Two of these uprights carry the deck of a prototype gripper above its base; that makes 4 a year. The deck's underside is 141.5 mm above the base.

Datum: the centre of the foot, with x fore and aft and y toward the gripper's middle. Two M6 bolts come up through the base at x ±10, y 3, and reach 42 mm into the post. A 4 mm countersunk screw comes up at the centre and reaches 28 mm. The deck is a 2 mm sheet with two 6.6 mm holes at x ±11, y 0, for 6 mm screws.

When the tool jams, each post is bent fore and aft by 46 N m at its foot, and the rear bolt pulls about 1.5 kN. A tube passes on the inner side, so keep within 44 mm along x and 21 mm along y. It works indoors and dry.

Bending fore and aft asks for depth along x and grain along the height. Planed pine, 40 × 20 mm, gives both with one crosscut to 141.5 mm and some drilling from a jig.

A thread in end grain would be a poor hold for 1.5 kN. The M6 bolts therefore pass up 7 mm holes, 46 mm deep, into steel cross dowels. These lie in 10.2 mm holes bored 14.5 mm deep from the inner face, 34 mm above the foot. The blind holes leave the outer 5.5 mm of the post whole.

With the foot's full 46 N m taken at the cross holes, the section left has a modulus of about 3,730 mm³, so the stress is 12.3 MPa along the grain.

A 2.5 mm pilot in the foot takes the screw that draws the glue joint shut. Two 4 mm pilots, 40 mm deep, take the deck's screws.

CAD program (FreeCAD, mm):

```python
"""Post. The grain runs along z, and the inner face looks toward +y."""

import FreeCAD as App
import Part
from FreeCAD import Vector

POST_W = 40
POST_T = 20
POST_H = 141.5
POST_SCREW_PITCH = 22
POST_BOLT_PITCH = 20
POST_BOLT_HOLE, POST_BOLT_DEPTH = 7, 46
CROSS_DOWEL = (10, 14)  # glued in, flush with the post's inner face
CROSS_DOWEL_Z = 34
CROSS_DOWEL_HOLE = 10.2
CROSS_DOWEL_DEPTH = 14.5
POST_BOLT_IN = (POST_T - CROSS_DOWEL[1]) / 2  # from the post's middle
FOOT_PILOT, FOOT_PILOT_DEPTH = 2.5, 30
HEAD_PILOT, HEAD_PILOT_DEPTH = 4, 40
UP = Vector(0, 0, 1)
DOWN = Vector(0, 0, -1)

post = Part.makeBox(POST_W, POST_T, POST_H, Vector(-POST_W / 2, -POST_T / 2, 0))
post = post.cut(Part.makeCylinder(FOOT_PILOT / 2, FOOT_PILOT_DEPTH, Vector(0, 0, 0), UP))
for side in (-1, 1):
    x = side * POST_BOLT_PITCH / 2
    post = post.cut(Part.makeCylinder(POST_BOLT_HOLE / 2, POST_BOLT_DEPTH, Vector(x, POST_BOLT_IN, 0), UP))
    post = post.cut(Part.makeCylinder(CROSS_DOWEL_HOLE / 2, CROSS_DOWEL_DEPTH,
                                      Vector(x, POST_T / 2, CROSS_DOWEL_Z), Vector(0, -1, 0)))
    post = post.cut(Part.makeCylinder(HEAD_PILOT / 2, HEAD_PILOT_DEPTH,
                                      Vector(side * POST_SCREW_PITCH / 2, 0, POST_H), DOWN))

result = post.removeSplitter()
Part.show(result)
```
